Design the wheel body that joins a steel hub to a soft tyre on an indoor robot of 12 kg, for 4,000 pieces a year. Measured outward from the wheel's middle plane, the hub runs from -9 to 11.9 mm and has two knurled lands of 14 mm diameter, from -8 to -0.5 and from 2.5 to 10, with an 11.6 mm groove between; the tyre is 152 mm across, 38 wide and about 6 deep, and a cap of 132 mm diameter, its foot's edge bevelled by 0.6 mm, lies on the outer side at 10 mm. A fixed bearing housing of 40 mm diameter reaches out to -9 mm from the inner side, the motor's peak is 2.5 N·m, and a bump can put twice the robot's weight, 240 N, on one wheel.

Glass-filled nylon is moulded straight over the hub, so nothing needs pressing or gluing. The peak torque puts 2.5 / 0.007 = 360 N on 660 mm² of knurled land, about 0.5 MPa, and the groove keeps the hub from sliding out.

The web is 3 mm thick and sits at the outer side, from 7 to 10 mm. There it gives the cap a seat and leaves the housing its room. Against bumps, eight ribs of 1.7 mm stiffen it from behind; their free edges stop 4 mm short of the housing. The boss has 3 mm of wall round the hub, and the web meets boss and rim with 1.5 mm radii.

The rim is 140 mm across and 36 wide. A bead 1.2 mm high round its middle locks the tyre sideways. The mould parts on that bead and is gated there, so the tyre hides both marks.

CAD program (build123d, mm):

```python
"""Wheel."""

from functools import cache
from math import cos, radians, sin, tan
from build123d import *

WHEEL_D = 152
TYRE_T = 6
TRACK = 342
RIM_D, RIM_W = WHEEL_D - 2 * TYRE_T, 36
MOTOR_X = 118
HOUSING_L = 44


def on_circle(diameter, count, start=0):
    turns = [radians(start + 360 * k / count) for k in range(count)]
    return [(diameter / 2 * cos(turn), diameter / 2 * sin(turn)) for turn in turns]


def rib(origin, way, along, length, height, thickness=1.2):
    """A drafted rib: its free edge is centred on origin, and it runs height along way into a wall."""
    lean = height * tan(radians(0.6))
    edge = Plane(origin, x_dir=along, z_dir=way)
    return Solid.make_loft([Wire.make_rect(length, thickness, edge), Wire.make_rect(length + 2 * lean, thickness + 2 * lean, edge.offset(height))], True)


def turned(*outline):
    """A solid of revolution about z from its outline in (radius, z) or (radius, z, fillet)."""
    with BuildPart() as body:
        with BuildSketch(Plane.XZ) as section:
            Polygon(*[p[:2] for p in outline], align=None)
            for r, z, radius in [p for p in outline if len(p) == 3]:
                fillet(section.vertices().sort_by_distance((r, z, 0))[0], radius)
        revolve(axis=Axis.Z)
    return body.part


HUB_NOSE, WEB_Z = MOTOR_X + HOUSING_L - TRACK / 2, 10
CAP_SEAT = WEB_Z + 1.9  # the steel hub's outer end
HUB_D, HUB_END_D, HUB_GROOVE, HUB_WALL = 14, 11.6, (-0.5, 2.5), 3
HUB_OUTSIDE = [(HUB_END_D / 2, HUB_NOSE), (HUB_END_D / 2, HUB_NOSE + 1), (HUB_D / 2, HUB_NOSE + 1), (HUB_D / 2, HUB_GROOVE[0]), (HUB_END_D / 2, HUB_GROOVE[0]), (HUB_END_D / 2, HUB_GROOVE[1]),
               (HUB_D / 2, HUB_GROOVE[1]), (HUB_D / 2, WEB_Z), (HUB_END_D / 2, WEB_Z), (HUB_END_D / 2, CAP_SEAT)]
WHEEL_COVE = 1.5


@cache
def make_wheel():
    r, half, boss = RIM_D / 2, RIM_W / 2, HUB_D / 2 + HUB_WALL
    with BuildPart() as wheel:
        add(turned((0, HUB_NOSE + 1), (boss - 0.3, HUB_NOSE + 1), (boss, WEB_Z - 3, WHEEL_COVE), (r - 3.1, WEB_Z - 3, WHEEL_COVE), (r - 2.7, -half), (r - 0.3, -half), (r, -1.5), (r + 1.2, -1.3),
                   (r + 1.2, 1.3), (r, 1.5), (r - 0.3, half), (r - 2.9, half), (r - 3.1, WEB_Z, WHEEL_COVE), (0, WEB_Z)))
        add([rib((x, y, -5), (0, 0, 1), (x, y, 0), r - 8.5, WEB_Z + 3, 1.7) for x, y in on_circle(r + 4.5, 8, 22.5)])
        add(turned((0, HUB_NOSE), *HUB_OUTSIDE, (0, CAP_SEAT)), mode=Mode.SUBTRACT)
    return wheel.part


result = make_wheel()
```
